At the left end of a pool robot's carrying handle, this part joins the hollow middle grip to the hinge and, when the robot is gripped off centre, carries up to 200 N of lift. From the hinge axis and the robot's mid-plane, the grip ends 79 mm out, its centre 9.5 mm behind and 81.5 mm above the axis, with a 35 x 51 mm section and a spigot 6 mm long that is 1.5 mm smaller all round; a bush 11.5 mm across, on the hinge axis, takes the part between 126 and 137 mm out. Folded, it rests on a hood lug whose rear face is 4 mm behind the axis, 18 to 38 mm above it and ends 116 mm out, and after 90° it must stop on a pad of the base 134 mm out, whose top is 10 mm below the axis and reaches 11 mm behind it; sun and chlorinated water, 30,000 a year.

Grip end, leg and hinge eye are one hollow ASA moulding, as ASA keeps its colour and toughness in sun. A one-piece handle would trap its core, so the core draws out through the joint to the grip. There a socket takes the spigot over 6 mm with 0.1 mm of room for adhesive. The joint sees at most 200 N x 52.5 mm; half the wall, with its rounded corners, has a section modulus of about 2,700 mm3, so that is about 4 MPa.

Walls are 3 mm in the grip and about 2.6 mm in the leg. The eye is 18 mm across round an 11.4 mm bore, so 200 N / (2 x 3.3 x 11) gives about 3 MPa.

A web 3.5 mm thick reaches inward, 3 mm past the edge of the hood's lug, and rests on it when the handle is folded. The leg's square heel lands on the base's pad at 90°. The grip rounds off toward its outer end.

CAD program (CadQuery, mm):

```python
"""Left handle end, at minus x from the robot's mid-plane.

y runs to the rear and z up; the hinge axis lies at y = 178, z = 168.
"""

import math
import cadquery as cq

DRAFT = 0.6
SLOPE = math.tan(math.radians(DRAFT))
HINGE_Y = 178
HINGE_Z = 168
LUG_X = (96, 116)
HANDLE_EYE_X = (126, 137)
GRIP_Y, GRIP_SEAM, HANDLE_HALF, LAP, EYE_D = 187.5, 79, 142, 6, 11.4
DOG_Y, DOG_Z, HEEL_Y = (182, 185.5), (186, 206), (174.4, 201.2)


def outline(points, x):
    """A closed outline of straight sides, square to x."""
    return cq.Wire.makePolygon([cq.Vector(x, y, z) for y, z in points], close=True)


def rounded(ys, zs, r, x):
    """A rectangle with round corners."""
    (y0, y1), (z0, z1), k = ys, zs, r * (1 - math.sqrt(0.5))
    if r <= 0:
        return outline([(y0, z0), (y1, z0), (y1, z1), (y0, z1)], x)
    return (
        cq.Workplane("YZ", origin=(x, 0, 0))
        .moveTo(y1 - r, z0)
        .threePointArc((y1 - k, z0 + k), (y1, z0 + r))
        .lineTo(y1, z1 - r)
        .threePointArc((y1 - k, z1 - k), (y1 - r, z1))
        .lineTo(y0 + r, z1)
        .threePointArc((y0 + k, z1 - k), (y0, z1 - r))
        .lineTo(y0, z0 + r)
        .threePointArc((y0 + k, z0 + k), (y0 + r, z0))
        .close()
        .val()
    )


def ruled(*outlines):
    return cq.Workplane(obj=cq.Solid.makeLoft(list(outlines), True))


def pad(ys, zs, xs, r=0):
    """A block that narrows by its draft from the first x to the second."""
    (y0, y1), (z0, z1), d = ys, zs, abs(xs[1] - xs[0]) * SLOPE
    return ruled(
        rounded(ys, zs, r, xs[0]),
        rounded((y0 + d, y1 - d), (z0 + d, z1 - d), r and max(r - d, 0.3), xs[1]),
    )


def peg(d, xs):
    """A round pin on the hinge axis that narrows by its draft from the first x to the second."""
    length = abs(xs[1] - xs[0])
    direction = cq.Vector(1 if xs[1] > xs[0] else -1, 0, 0)
    return cq.Workplane(
        obj=cq.Solid.makeCone(d / 2, d / 2 - length * SLOPE, length, cq.Vector(xs[0], HINGE_Y, HINGE_Z), direction)
    )


def polar(r, angle, centre=(0, 0)):
    return (centre[0] + r * math.cos(math.radians(angle)), centre[1] + r * math.sin(math.radians(angle)))


def dog_face(z):
    """y of the face at which the handle rests against the hood's lugs."""
    return DOG_Y[0] - (z - DOG_Z[0]) * SLOPE


def grip_section(x, half_y, z0, z1, r, less=0):
    """A rounded rectangle whose top and bottom fall a little from the middle, for draft."""
    w, r = half_y - less, max(r - less, 1)
    fall, k = (w - r) * 2 * SLOPE, r * (1 - math.sqrt(0.5))
    low, high = z0 + less + fall, z1 - less - fall
    return (
        cq.Workplane("YZ", origin=(x, GRIP_Y, 0))
        .moveTo(0, low - fall)
        .lineTo(w - r, low)
        .threePointArc((w - k, low + k), (w, low + r))
        .lineTo(w, high - r)
        .threePointArc((w - k, high - k), (w - r, high))
        .lineTo(0, high + fall)
        .lineTo(r - w, high)
        .threePointArc((k - w, high - k), (-w, high - r))
        .lineTo(-w, low + r)
        .threePointArc((k - w, low + k), (r - w, low))
        .close()
        .val()
    )


GRIP = [(0, 13, 237, 265, 8), (44, 13.5, 236.5, 265.5, 8), (52, 15, 231, 274, 8), (66, 17.3, 224, 274.8, 8), (GRIP_SEAM, 17.5, 224, 275, 8)]  # x, half depth, z from, z to, corner
GRIP_END = [GRIP[-1], (100, 17.2, 224.4, 273.8, 8), (117, 16.8, 225, 270.6, 9), (129, 16.4, 225.5, 266.3, 10), (136.5, 15.6, 226.5, 261, 10), (140.5, 13.4, 228.5, 255.5, 9), (HANDLE_HALF, 10.5, 232, 250, 6.5)]


def grip_end_body(less=0):
    rows = GRIP_END if not less else [(GRIP_SEAM - 1, *GRIP[-1][1:]), *GRIP_END[1:-2], (HANDLE_HALF - less, 14.5, 227.2, 258, 9)]
    return ruled(*[grip_section(*row, less) for row in rows])


def handle_leg(less, xs):
    """The leg's outline, narrowing outward; its heel lands on the base at 90 degrees."""
    def side(x):
        d = less + (x - HANDLE_EYE_X[0]) * SLOPE
        eye = [polar(9 - d, a, (HINGE_Y, HINGE_Z)) for a in (170, 260, 350)]
        return (
            cq.Workplane("YZ", origin=(x, 0, 0))
            .moveTo(*eye[0])
            .threePointArc(eye[1], eye[2])
            .lineTo(HINGE_Y + 10 - d, HINGE_Z + 3)
            .lineTo(HINGE_Y + 10 - d, 186)
            .lineTo(HEEL_Y[1] - 0.2 - d, 222)
            .lineTo(HEEL_Y[1] - 0.2 - d, 236 - d)
            .lineTo(HEEL_Y[0] + 0.6 + d, 236 - d)
            .lineTo(HEEL_Y[0] + d, 205)
            .close()
            .val()
        )
    return ruled(side(xs[0]), side(xs[1]))


def make_right_handle_end():
    x0, x1 = HANDLE_EYE_X
    heel = ruled(*[rounded((HEEL_Y[0] - d, HEEL_Y[1] + d), (223.5 + d, 231), 0, x) for x, d in ((GRIP_SEAM, 0.5), (x0, 0))])
    end = grip_end_body().union(handle_leg(0, (x0, x1))).union(heel)

    below_grip = (
        cq.Workplane("XZ")
        .moveTo(x0 - 2, 150)
        .lineTo(x1, 150)
        .lineTo(x1, 223.1)
        .lineTo(x0 - 2, 223.3)
        .close()
        .extrude(-300)
    )
    end = end.cut(handle_leg(2.6, (x0 - 1, x1 - 2.8)).intersect(below_grip))
    end = end.cut(grip_end_body(3))
    end = end.cut(pad((GRIP_Y - 10.3, GRIP_Y + 11.2), (226.8, 240), (GRIP_SEAM - 1, x1 - 2.6), 3))
    end = end.cut(ruled(grip_section(GRIP_SEAM - 1, *GRIP[-1][1:], 1.4), grip_section(GRIP_SEAM + LAP + 0.2, *GRIP[-1][1:], 1.52)))

    # Notch in the seam
    end = end.cut(pad((GRIP_Y - 3, GRIP_Y + 3), (GRIP[-1][3] - 2.5, GRIP[-1][3] + 1), (GRIP_SEAM - 1, GRIP_SEAM + 2.5)))

    # Eye, and the web between leg and grip that rests against the hood's lug
    web = ruled(*[outline([(dog_face(DOG_Z[0]) - d, DOG_Z[0] - d), (DOG_Y[1] + d, DOG_Z[0] - d), (DOG_Y[1] + d, 225), (dog_face(225) - d, 225)], x)
                  for x, d in ((LUG_X[1] - 3, -0.03), (x1 - 1, 0.21))])
    end = end.union(peg(16, (x1 - 1, x0))).union(web)
    return end.cut(peg(EYE_D, (x0, x1 + 1)))


result = make_right_handle_end().mirror("YZ")
```
